On a bottle-top burette the spout is also the selector handle: the user swings it through 180° to choose where the liquid goes. This part is that handle, and it carries the soft outlet tube.

Distances run forward from the burette's vertical axis, along the spout's axis.
- Stem to turn: 11.94 mm across, flat underneath 5 mm from its axis, from 28 to 49; clip groove from 35 to 36.2.
- Tube: 6 mm outside, pushed on the stem's end. It runs forward, bends down at radius 20 about a point 136 out and 15 below the axis, and ends 158 out.
- Burette body: nothing behind 27, except in a stop slot, 3 mm wide at radius 14, floor at 18, centreline 222° long, running clockwise from 56° left of straight up, seen from the front. From 34 above the spout's axis upward, a nut reaches 30 out.
- Turning effort 0.5 N m; the setting must be visible.
- Reagent drips. 2,000 a year.

The tube is too soft to steady its own end, so I give it an arm: a polypropylene moulding with 2 mm walls, open below so that the core pulls straight out. The arm narrows from 24.6 mm at the root, where the fingers turn it, to 10.6 mm at the nose.

One flange on the stem would let so long an arm wobble. A bulkhead inside the arm gives a second seat, and the two span 20 mm. Both have the flat, which takes the turning effort; the flange ends just behind the clip groove.

A curved lug reaches back into the stop slot. The slot's centreline is 222° long and the travel 180°, so the lug is made about 44° long, which allows for its slimmer ends. The flange is cored out round it to keep the walls even, and its upper edge runs up to a pointer that shows the setting.

In the nose a small bridge, 1.6 mm thick, supports the tube from inside its bend. A slot above, 6.5 mm wide at its foot, leaves the tube in view, so bubbles can be seen. The core from below can't reach over the bridge, so the mould's upper half must come in through the slot. With a 5.8 mm slot the room there would be 0.1 to 0.2 mm wider on each side than the slot, and that steel would catch. At 6.5 mm it draws straight up, and the nose's sides are still about 1.7 mm thick at their thinnest beside the slot. The slot is wider than the tube, so it is the roof behind the slot and the 4 mm of wall below it that keep the tube in.

The part in build123d (millimetres):

```python
"""Spout holder."""

from math import radians, tan
from build123d import *

DRAFT = 1
FINE_DRAFT = 0.5  # on long cores and bosses
ROTOR_Y = 0.5
STEM_R = 5.97
STEM_FLAT = 5
FLAT_Z = 28.3
STOP_R = 14
STOP_W = 3
STOP_Y = -18
STOP_FROM = -56
LUG_ARC = 42
HOLDER_BACK, FLANGE_FRONT, FLANGE_W, HOLDER_BOTTOM, HOLDER_WALL = ROTOR_Y - FLAT_Z - 0.1, -34.5, 16, -15.5, 2
FLANGE_FLOOR, FLANGE_SIDE, POINTER_FOOT, POINTER_TIP = FLANGE_FRONT + 2.3, 14.5, (6, 20), 35
BOX_W, BOX_TOP, BOX_FRONT, NOSE_W = 12.3, 16, -60, 5.3
BULKHEAD_Y, BULKHEAD_T, BULKHEAD_BOTTOM = -47, 1.8, -10  # the arm's second seat on the stem
BEND_Y = -136
BEND_Z = -15
NOSE_R, ARM_SLOPE = 25.1, 4.4
NOSE_UNDER = [(-130, 3.5), (-144.5, -2.5), (-151, HOLDER_BOTTOM)]
SLOT_W, SLOT_TOP, SLOT_BOTTOM = 6.5, -139, -11  # lets out the steel that forms the room over the bridge
BRIDGE_R, BRIDGE_T, BRIDGE_FROM, BRIDGE_ARC = 16, 1.6, 122, 36  # carries the tube, under the slot


def at_y(y):
    """The plane at this y, with x to the right and z up; it faces the front."""
    return Plane.XZ.offset(-y)


def stop_track(start, arc, width):
    """A curved slot about the spout's axis; angles run from straight up toward +x."""
    with BuildSketch() as track:
        with BuildLine(mode=Mode.PRIVATE):
            path = CenterArc((0, 0), STOP_R, 90 - start - arc, arc)
        SlotArc(path, width)
    return track.face()


def holder_arm(inset):
    """The spout's arm, or the room in it: its plan, with draft, cut to its side view."""
    root, radius = FLANGE_FRONT + 1 - 1.1 * inset / HOLDER_WALL, NOSE_R - inset
    half = [(BOX_W - inset, root), (BOX_W - inset, BOX_FRONT), (NOSE_W - inset, BEND_Y), (NOSE_W - inset, BEND_Y - 2 * NOSE_R)]
    with BuildPart() as arm:
        with BuildSketch(Plane.XY.offset(HOLDER_BOTTOM)) as plan:
            Polygon(*[(-x, y) for x, y in half], *reversed(half), align=None)
            fillet(plan.vertices().filter_by_position(Axis.Y, BEND_Y - 1, BOX_FRONT + 1), 100)
        extrude(amount=2 * BOX_TOP + 2, taper=FINE_DRAFT)
        with BuildSketch(Plane.YZ) as side:
            with BuildLine():
                bend = CenterArc((BEND_Y, BEND_Z), radius, 90 + ARM_SLOPE, 80 - ARM_SLOPE)
                end = PolarLine(bend @ 1, 8, direction=bend % 1)
                slope = PolarLine(bend @ 0, BOX_TOP - inset - (bend @ 0).Y, ARM_SLOPE, length_mode=LengthMode.VERTICAL)
                Polyline(end @ 1, (0, (end @ 1).Y), (0, BOX_TOP - inset), slope @ 1)
            make_face()
            fillet(side.vertices().sort_by_distance(slope @ 1)[0], 40)
        extrude(amount=2 * BOX_W, both=True, mode=Mode.INTERSECT)
        if not inset:
            roof = [f for f in arm.faces() if f.normal_at().Z > 0.1]
            fillet([e for f in roof for e in f.edges() if abs(e.center().X) > 1], HOLDER_WALL)
    return arm.part


def under_holder():
    """What lies below the arm's open edge."""
    with BuildPart() as under:
        with BuildSketch(Plane.YZ):
            with BuildLine():
                ThreePointArc(*NOSE_UNDER)
                Polyline(NOSE_UNDER[2], (NOSE_UNDER[2][0], HOLDER_BOTTOM - 1), (BOX_FRONT, HOLDER_BOTTOM - 1), (BOX_FRONT, HOLDER_BOTTOM), NOSE_UNDER[0])
            make_face()
        extrude(amount=4 * BOX_W, both=True)
    return under.part


def flange_outline(inset=0):
    """The spout's flange with its pointer, seen from the front."""
    lean = (FLANGE_SIDE - HOLDER_BOTTOM) * tan(radians(DRAFT))
    half = [(FLANGE_W, HOLDER_BOTTOM), (FLANGE_W - lean, FLANGE_SIDE), POINTER_FOOT]
    with BuildSketch() as flange:
        Polygon(*half, (0, POINTER_TIP), *[(-x, z) for x, z in reversed(half)], align=None)
        for z, radius in ((FLANGE_SIDE, 6), (POINTER_FOOT[1], 3), (POINTER_TIP, 2.6)):
            fillet([v for v in flange.vertices() if abs(v.Y - z) < 0.01], radius)
        if inset:
            offset(amount=-inset)
    return flange.face()


def stem_seat():
    """The flatted hole through flange and bulkhead."""
    with BuildPart() as seat:
        with BuildSketch(at_y(HOLDER_BACK)):
            Circle(STEM_R + 0.08)
            split(bisect_by=Plane.XZ.offset(STEM_FLAT + 0.08), keep=Keep.BOTTOM)
        extrude(amount=HOLDER_BACK - BULKHEAD_Y + BULKHEAD_T)
    return seat.part


def bridge_line():
    with BuildLine(mode=Mode.PRIVATE):
        return CenterArc((BEND_Y, BEND_Z), BRIDGE_R, BRIDGE_FROM, BRIDGE_ARC)


with BuildPart() as holder:
    with BuildSketch(at_y(HOLDER_BACK)):
        add(flange_outline())
    extrude(amount=HOLDER_BACK - FLANGE_FRONT)
    split(bisect_by=Plane((0, FLANGE_FRONT, HOLDER_BOTTOM), z_dir=(0, 1, -tan(radians(FINE_DRAFT)))))
    add(holder_arm(0))
    add(holder_arm(HOLDER_WALL), mode=Mode.SUBTRACT)
    add(under_holder(), mode=Mode.SUBTRACT)
    with BuildSketch(Plane.XY.offset(BULKHEAD_BOTTOM)), Locations((0, BULKHEAD_Y)):
        Rectangle(2 * (BOX_W - HOLDER_WALL), BULKHEAD_T)
    extrude(amount=BOX_TOP - 1.5 - BULKHEAD_BOTTOM, taper=-FINE_DRAFT)
    with BuildSketch(at_y(SLOT_TOP)):  # the tube shows through the nose
        with BuildLine():
            foot = RadiusArc((SLOT_W / 2, SLOT_BOTTOM + 2.3), (-SLOT_W / 2, SLOT_BOTTOM + 2.3), SLOT_W / 2 + 0.05)
            Polyline(foot @ 1, (-SLOT_W / 2 - 0.25, BOX_TOP), (SLOT_W / 2 + 0.25, BOX_TOP), foot @ 0)
        make_face()
    extrude(amount=NOSE_R, mode=Mode.SUBTRACT)
    with BuildSketch(Plane.YZ):
        SlotArc(bridge_line(), BRIDGE_T)
    extrude(amount=NOSE_W - 1, both=True)
    with BuildSketch(at_y(HOLDER_BACK)):  # the flange is cored from behind, round the hub and the stop lug
        add(flange_outline(HOLDER_WALL))
        Circle(STEM_R + 2.5, mode=Mode.SUBTRACT)
    extrude(amount=HOLDER_BACK - FLANGE_FLOOR, taper=DRAFT, mode=Mode.SUBTRACT)
    extrude(at_y(FLANGE_FLOOR) * stop_track(STOP_FROM - 1.2, LUG_ARC + 2.4, STOP_W - 0.4), STOP_Y - 1 - FLANGE_FLOOR, dir=(0, 1, 0), taper=FINE_DRAFT)
    add(stem_seat(), mode=Mode.SUBTRACT)

result = holder.part
```
